Loads of up to 40 kg are strapped beneath this slide-in carrier on a cargo drone. The largest is a can 370 x 334 mm in plan. The datum is midway between two parallel rails, which run from x -226 to 231, with x forward.

- Grooves: 283 mm between their backs and 3.6 mm high, with ledges from y ±129 outward. Entry is from the rear.
- Front: rubber bumpers at y ±120, squeezed back to x 226. A cam pushes on the rear edge, at x -226.
- Catch: a sprung 5 mm pin at x -150 reaches in from the right to y -137. It must hold the carrier at home, and again when it is 200 mm out.
- Straps: two of 25 mm webbing, one lengthwise and one across.
- Pads: the rails reach 4 mm below the carrier's underside. Four rubber pads of 50 x 24 x 6 mm, glued under it at x -110 and 90, y ±106, keep the can 2 mm below the rails.

Landings reach 2 g. Gloved hands pull it out and carry it. Make it light. 60 a year.

The grooves ask for a flat slide, so this is one laser-cut sheet of 6061-T6, 452 x 282 x 3 mm. It has 0.6 mm of play in height and 1 mm across. The front corners taper by 8 mm over 30 mm to find the grooves.

Two notches in the right edge, at x -150 and +50, take the catch at home and at 200 mm out. A 100 x 24 mm slot at each end is the hand grip, to be tried with gloves. Strap slots of 27 x 3 mm lie near both ledges for the cross strap, and in two pairs on the centreline for the long one.

Four windows of 60 x 66 mm remove about an eighth of the sheet. The worst case hangs all 40 kg on the long strap, half at each pair of its slots. Four more windows, at x ±145, would save 0.12 kg, but the strips beside them, 16 and 20 mm wide, would take most of that load. Counting only those, at the windows' inner edge 98 N x 112 mm bends 54 mm³: 203 MPa, and 407 MPa at 2 g. 6061-T6 yields at 240 MPa, so such a sheet can bend for good in a hard landing.

So there are no windows there, and each pair of slots lies in 96 mm of solid sheet. On the centreline, less the two slots, 98 N x 135 mm bends 135 mm³: 98 MPa, and 196 MPa at 2 g. Local peaks need a load test.

The model, in CadQuery:

```python
"""Payload plate."""

import cadquery as cq

PLATE_T = 3
RAIL_L = 452
SLIDE_W = 282
WEB_SLOT = (27, 3)
CATCH_X = -150
CATCH_OUT = (280, 200)
CATCH_SLOT = (9, 6)
PAYLOAD_NOSE = (30, 8)
PAYLOAD_WINDOWS, PAYLOAD_WINDOW = [(x, y) for x in (-65, 65) for y in (-56, 56)], (60, 66)  # none beside the long strap's slots
HAND_SLOT, HAND_SLOT_X = (100, 24), 203
STRAP_X = 12
STRAP_Y = 124
BRIDGE_X = (-165, -135, 110, 140)


def rounded_slots(points, length, width, radius):
    return (
        cq.Workplane("XY")
        .pushPoints(points)
        .rect(length, width)
        .extrude(PLATE_T)
        .edges("|Z")
        .fillet(radius)
    )


x, y, (run, side) = RAIL_L / 2, SLIDE_W / 2, PAYLOAD_NOSE
result = (
    cq.Workplane("XY")
    .polyline([(-x, -y), (x - run, -y), (x, side - y), (x, y - side), (x - run, y), (-x, y)])
    .close()
    .extrude(PLATE_T)
    .edges("|Z")
    .fillet(3)
    .cut(rounded_slots([(CATCH_X + out, -y) for out in (0, CATCH_OUT[1])], CATCH_SLOT[0], 2 * CATCH_SLOT[1], 1))
    .cut(
        cq.Workplane("XY")
        .pushPoints([(-HAND_SLOT_X, 0), (HAND_SLOT_X, 0)])
        .slot2D(*HAND_SLOT, angle=90)
        .extrude(PLATE_T)
    )
    .cut(rounded_slots(PAYLOAD_WINDOWS, *PAYLOAD_WINDOW, 12))
    .cut(rounded_slots([(STRAP_X, -STRAP_Y), (STRAP_X, STRAP_Y)], *WEB_SLOT, 1))
    .cut(rounded_slots([(bridge_x, 0) for bridge_x in BRIDGE_X], WEB_SLOT[1], WEB_SLOT[0], 1))
)
```
